This link joins the elbow of a folding television mount to its head, 230 mm away, with upright bearing sleeves, knurled and pressed through both walls, 0.04 mm larger than their holes of 14 mm at the elbow and 12 mm at the head; washers bear on its top and bottom, 40 mm apart. At the head it turns past a plate 18.5 mm from the pivot, with a 1.5 mm cap on its end, and when folded that pivot stands only 10.5 mm from the wall plate. At rated load it takes 76 N m of upright bending at the elbow, or 21 N m of twist when it lies sideways, with no yield at 1.5 times either; 120,000 are needed a year, for dry rooms.

Twist rules out an open section: in a 40 x 20 x 1.5 mm channel, 21 N m gives about 350 MPa of shear. The same size as closed tube sees 21,000 / (2 x 712 x 1.5) = 10 MPa. I take stock rectangular steel tube, E355, whose 20 mm width leaves 0.5 mm at the wall plate.

The weakest section is at the elbow's hole. It keeps a modulus of about 855 mm³, so 76 N m gives 89 MPa, and 133 at 1.5 times.

The tube runs 14 mm past the elbow, which leaves 7 mm behind the hole. At the head it runs on by only 10: with its cap, the corner swings at √(11.5² + 10²) = 15.2 mm, clear of the plate. The tube is sawn, then drilled and reamed to H7 through both walls for the sleeves, as a drill alone can cut 0.1 mm oversize and lose their 0.04 mm of press. It is powder coated with these holes plugged, since powder in them would keep the knurls from gripping the steel.

CAD program (CadQuery, mm):

```python
"""Front arm."""

import cadquery as cq

TUBE_H, TUBE_W, TUBE_WALL, TUBE_R = 40, 20, 1.5, 3
FRONT_ARM = 230
ARM_END = 14
HEAD_END = 10  # tube beyond a head pivot
SLEEVE_D = 12
ELBOW_D = 14


def arm(span, bores, end):
    """Tube with a hole for the sleeve at each pivot; it runs on past the second one by end."""
    length = ARM_END + span + end
    section = cq.Workplane("YZ", origin=(-ARM_END, 0, 0))
    inside = (
        section.rect(TUBE_W - 2 * TUBE_WALL, TUBE_H - 2 * TUBE_WALL)
        .extrude(length)
        .edges("|X")
        .fillet(TUBE_R - TUBE_WALL)
    )
    tube = (
        section.rect(TUBE_W, TUBE_H)
        .extrude(length)
        .edges("|X")
        .fillet(TUBE_R)
        .cut(inside)
    )
    for x, d in zip((0, span), bores):
        bore = cq.Workplane("XY", origin=(x, 0, -TUBE_H)).circle(d / 2).extrude(2 * TUBE_H)
        tube = tube.cut(bore)
    return tube


FRONT_TUBE = (FRONT_ARM, (ELBOW_D, SLEEVE_D), HEAD_END)

result = arm(*FRONT_TUBE)
```
